At each end of a drone's two booms sit two lift motors, one above and one below, held by a pair of these clamps 100 mm apart. One design should serve all 480 places a year.

Datum: the boom's axis; x outboard, z up; mm.
- Boom: 32 mm aluminium tube, wall 1, with a 4.1 mm cross hole on its inboard side for locating one clamp of each pair.
- Motor plates above and below: seats 26 from the axis, both leaning 6.5° so that the motors tilt inboard; two M4 screws each, 11 to either side of the seat's middle.
- Speed controllers on both sides: backs at x ±27, one M3 screw each at z -19.
- Circuit board on M3 spacers along the boom at z ±21.
- Load: up to 10 N m of roll per clamp, reversing twice a turn.
- Motors must come off without moving the clamp.

The roll moment reverses all the time, so the clamp must grip without play. It is a slit ring with one M4 pinch screw. At 2 N m that screw pulls about 2.5 kN, and its lever about doubles this on the tube. With a friction of 0.15 that holds some 24 N m, against 10. A reamed hole takes a 4 mm dowel into the boom, which sets the angle and backs up the grip.

Both leaning seats, the controllers' faces and all threads are in one 8 mm slice of 6061. Turned half round about the vertical, it fits the other boom, so there is no left and right.

It is milled from plate and bored to 32.04 mm, and only then slit by 1.2 mm, so that the bore stays round while it is cut. A 0.5 mm chamfer leads the boom in.

The part in CadQuery (millimetres):

```python
"""Pod clamp. Slit clamp on the boom."""

from math import cos, radians, sin
import cadquery as cq

SIDES = (-1, 1)  # inboard and outboard, or below and above
PITCHES = {3: 0.5, 4: 0.7, 6: 1, 8: 1.25}
CLEAR = {3: 3.4, 4: 4.5, 6: 6.6, 8: 8.4}
DOWEL_D = 4
TUBE_D = 32
CANT = 6.5  # both motors of a pod lean inboard
SEAT = 26
PLATE_SCREW_X = 11
CLAMP_T = 8
CLAMP_HALF = 27
PINCH_X = 22
PINCH_Z = 11
SLIT = 1.2
ESC_Z = 19
SPACER_Z = 21


def sink(at, along, d, depth):
    """A round hole from the point along the direction."""
    return cq.Workplane(cq.Plane(origin=at, normal=along)).circle(d / 2).extrude(depth)


def tapped(at, along, size, depth):
    """A tapped hole and its drilled core; the thread stands at its major diameter."""
    core = sink(at, along, size - PITCHES[size], depth + 2.5 * PITCHES[size])
    return core.union(sink(at, along, size, depth))


def dowelled(at, along, depth):
    """Reamed with room for retaining compound."""
    return sink(at, along, DOWEL_D + 0.05, depth)


def on_seat(x, up):
    """A point of the clamp's upper or lower seat, x across it."""
    return x * cos(radians(CANT)) - SEAT * sin(radians(CANT)), up * (x * sin(radians(CANT)) + SEAT * cos(radians(CANT)))


inboard = (-CLAMP_HALF + SEAT * sin(radians(CANT))) / cos(radians(CANT))

# corners of the profile, each with its radius
POD_CLAMP_PROFILE = [
    ((CLAMP_HALF, -23.5), 2),
    ((CLAMP_HALF, PINCH_Z), 1),
    ((16, PINCH_Z), 2.5),
    (on_seat(17.5, 1), 1),
    (on_seat(-17, 1), 2),
    ((-CLAMP_HALF, 11), 2),
    (on_seat(inboard, -1), 1),
    (on_seat(17.5, -1), 2),
]

POD_CLAMP_HOLES = [
    *[
        tapped((on_seat(x, up)[0], 0, on_seat(x, up)[1]), (sin(radians(CANT)), 0, -up * cos(radians(CANT))), 4, 8.2)
        for up in SIDES
        for x in (-PLATE_SCREW_X, PLATE_SCREW_X)
    ],
    *[tapped((side * CLAMP_HALF, 0, -ESC_Z), (-side, 0, 0), 3, 7.5) for side in SIDES],
    dowelled((-CLAMP_HALF, 0, 0), (1, 0, 0), 15),
]
PINCH_TAP, POD_CLAMP_BORE = 10.5, TUBE_D + 0.04

clamp = (
    cq.Workplane("XZ")
    .polyline([point for point, _ in POD_CLAMP_PROFILE])
    .close()
    .extrude(CLAMP_T / 2, both=True)
)
for (x, z), radius in POD_CLAMP_PROFILE:
    clamp = clamp.edges("|Y").edges(cq.selectors.NearestToPointSelector((x, 0, z))).fillet(radius)

clamp = clamp.cut(cq.Workplane("XZ").circle(POD_CLAMP_BORE / 2).extrude(CLAMP_T, both=True))
clamp = clamp.edges("%CIRCLE").filter(lambda e: e.radius() > 10).chamfer(0.5)

clamp = clamp.cut(
    cq.Workplane("XZ")
    .pushPoints([(0, side * SPACER_Z) for side in SIDES])
    .circle(1.5)
    .extrude(CLAMP_T, both=True)
)
clamp = clamp.cut(cq.Workplane("XY").box(CLAMP_HALF, 2 * CLAMP_T, SLIT, centered=(False, True, True)))

for hole in [
    sink((PINCH_X, 0, PINCH_Z), (0, 0, -1), CLEAR[4], PINCH_Z),
    tapped((PINCH_X, 0, 0), (0, 0, -1), 4, PINCH_TAP),
    *POD_CLAMP_HOLES,
]:
    clamp = clamp.cut(hole)

result = clamp
```
